- Ties a drone's front guard ring to the tube that rolls with it, and streamlines that tube.
- Datum: the point where the tube's axis crosses the rotor's axis. Distances run along the tube, in mm. The tube falls 18° from the ring's plane.
- The tube is 24 in diameter from 120 to 175, and 26 from there on.
- A cap on the same tube ends at 118. A fixed housing that doesn't roll begins at 182. Its top stands 17 above the tube's axis, and the ring rolls 18° each way.
- The ring's underside lies above the tube, 172 to 215 from the rotor's axis and about 15 to 23 below the ring's middle plane.
- An aerial lead, 1.1 thick, comes down through the ring, 2.4 beside the centreline, and runs forward along the top of the tube.
- Load: the ring weighs about 0.25 kg, so 22 N in a 9 g landing, shared with three struts.
- Rain and rotor wash. Yearly number: 12.

This piece joins a sloping tube to a level, curved ring and has to hide a lead on the way. That is one awkward hollow shape, so I sinter it in PA12 and paint it.

A sleeve goes round the tube from 125 to 181, which leaves 1 mm to the fixed housing when the ring rolls. It swells to 32 x 40 mm in the middle and is hollow, with walls of about 1.1 mm and solid ends 5 mm long. Only the aft end sits on the full 26 mm diameter, so that end carries the bond, with π x 26 x 5 = 410 mm² of glue. The forward end stands clear of the waist and leaves the lead its way.

From the sleeve a 14 mm wide hollow pylon rises to the ring. Its top copies the ring's underside with 0.2 mm for glue. So the ring has a fourth support between its struts. Holes of 2.4 and 3.4 mm guide the lead.

A 4 mm hole through the sleeve's underside at 167, its lowest point, is the drain. Rain runs down the tube into the open forward end and can't pass the bonded aft end, so without the hole about 13 ml would stand inside.

The part in build123d (millimetres):

```python
"""Boom fairing, round the tube that rolls with the front ring. Its pylon is bonded under the ring, which so has a fourth support.

The origin lies on the tube's axis, 9 aft of the brief's datum; x runs aft along the tube. The pylon and the ring are first drawn level, from the datum itself."""

from functools import cache
from build123d import *

BOND = 0.2  # glue line
SOCKET = 0.3  # play of a tube or peg that is bonded in nylon or plywood
FAR = 400  # well past the part
BOOM_DROP = 18
RING_R, BORE_R = 215, 172
RING_BORE = [(190, -23), (177, -15), (172, 0), (172, 14), (172, 29), (175, 40), (191, 45), (204, 38)]
RING_TOP = [(209, 29), (212, 20), (213.6, 11), (215, 3), (222, 3)]
RING_BOTTOM = [(199, -23), (206, -19), (210, -14), (213, -8.5), (215, -3), (222, -3)]
CENTRE_CROWN = 0.72
WING_TOP, WING_BOTTOM = (28, 16, 12.5, 6, 4.6), (-23, -18, -11, -8, -5.6, -4.6)
STRIP_FROM = 19
CENTRE_SHIFT = 9  # from the brief's datum aft to this program's origin, along the tube
HOUSING_D = 26
PYLON, PYLON_W = [(138, -38), (173, -6), (196, -10), (196, -27), (174, -33), (166, -48)], 14  # from the tube up to the ring: x, z from the datum, level with the ring
ARM_FOOT = (181, 193, 16)
ARM_ROOT = (44, 54.5)
COAX_HOLE = 2.4
COAX_Y = 2.4


def outline(points, grow=0):
    """A flat face through points (u, v) or (u, v, corner radius), grown all round."""
    face = Face(Wire.make_polygon([p[:2] for p in points]))
    for p in points:
        if len(p) > 2:
            face = face.fillet_2d(p[2], [face.vertices().sort_by_distance(p[:2])[0]])
    return grown(face, grow)


def grown(face, by):
    face = Face(face.outer_wire().offset_2d(by, kind=Kind.INTERSECTION)) if by else face
    return face if face.normal_at().Z > 0 else -face


def across(face, start=-FAR, end=FAR):
    """A side view (x, z), drawn out along y."""
    return Solid.extrude(Plane.XZ.offset(-start) * face, (0, end - start, 0))


def rod(d, start, end, on=Plane.XY):
    """A cylinder along a plane's normal."""
    return Solid.make_cylinder(d / 2, end - start, on.offset(start))


def curve(points):
    """The smooth curve that a row of control points shapes."""
    spans = len(points) - 3
    return Edge.make_bspline(points, [0] * 3 + list(range(spans + 1)) + [spans] * 3, 3)


def moved_in(points, depth, normal):
    """Control points of a section, moved to the left by depth (one for all, or one each)."""
    out = []
    for k, p in enumerate(points):
        a, b = ((points[i + 1] - points[i]).normalized() for i in (max(k - 1, 0), min(k, len(points) - 2)))
        along = (a + b).normalized()
        out.append(p + normal.cross(along) * ((depth[k] if isinstance(depth, list) else depth) / max(a.dot(along), 0.88)))
    return out


def ring_section(angle, reach, depth, crown=1):
    """The ring's upright section at that angle. A reach beyond the ring's own radius would stretch it; here none does."""
    extra = reach - RING_TOP[-1][0]
    t = min(extra / 60, 1)
    blend = t * t * (3 - 2 * t)
    stretch = (0, 3 * blend, 15 * blend, 0.45 * extra, 0.88 * extra, extra)
    top, bottom = ([(r + s, z + (w - z) * blend) for (r, z), w, s in zip(rows, wing, stretch[-len(rows):])]
                   for rows, wing in ((RING_TOP, WING_TOP), (RING_BOTTOM, WING_BOTTOM)))
    points = moved_in([Vector(r, 0, min(z, z * crown)) for r, z in (*bottom[::-1], *RING_BORE, *top)], depth, Vector(0, 1, 0))
    edge = curve([p.rotate(Axis.Z, angle) for p in points])
    return Wire([edge, Edge.make_line(edge @ 1, edge @ 0)])


@cache
def ring_body(depth=0, crown=1):
    """The plain ring, a little more than half of it, about +x."""
    with BuildPart() as ring:
        add(Solid.revolve(Face(ring_section(-95, RING_TOP[-1][0], depth, crown)), 190, Axis.Z))
        add(rod(2 * (RING_R - depth), -50, 50), mode=Mode.INTERSECT)
    return ring.part


def coax_way(crown=1):
    """The line of the hole that takes the aerial's lead through the ring, from inside the pylon upward. A crown of 1 isn't used here."""
    foot = Vector(BORE_R - 2, COAX_Y, STRIP_FROM - 10) if crown == 1 else Vector(ARM_FOOT[0] + 1, COAX_Y, -26)
    return Plane(foot, z_dir=Vector(sum(ARM_FOOT[:2]) / 2 - 1, COAX_Y, ARM_ROOT[0]) - foot)


def along_x(d, start, end, y=0, z=0):
    return rod(d, start, end, Plane((0, y, z), z_dir=(1, 0, 0)))


rows = [(116, 29, 29, 0), (130, 32, 38, -3), (158, 32, 40, -4), (172, 29, 30, 0)]  # x, width, height, middle
from_ring = Pos(-CENTRE_SHIFT, 0, 0) * Rot(0, -BOOM_DROP, 0)

def sleeve(depth, ends):
    return Solid.make_loft([(Plane.YZ.offset(x + step) * outline([(a * w / 2, z + b * h / 2, 12) for a, b in ((-1, -1), (1, -1), (1, 1), (-1, 1))],
                                                                 -depth)).outer_wire() for (x, w, h, z), step in zip(rows, (ends, 0, 0, -ends))], ruled=True)

def pylon(depth):
    return (across(outline(PYLON, -depth), depth - PYLON_W / 2, PYLON_W / 2 - depth) - ring_body(-BOND - depth, CENTRE_CROWN)).moved(from_ring)

with BuildPart() as fairing:
    add([sleeve(0, 0), pylon(0)])
    add([sleeve(1.1, 5), pylon(1.3), along_x(HOUSING_D + SOCKET, 0, FAR)], mode=Mode.SUBTRACT)
    add([along_x(COAX_HOLE, 0, rows[1][0], z=HOUSING_D / 2 - 0.4), rod(COAX_HOLE + 1, 0, 20, coax_way(CENTRE_CROWN)).moved(from_ring)], mode=Mode.SUBTRACT)
    add(rod(4, -FAR, 0, Plane((rows[2][0], 0, 0))), mode=Mode.SUBTRACT)  # drains the sleeve at its lowest point

result = fairing.part
```
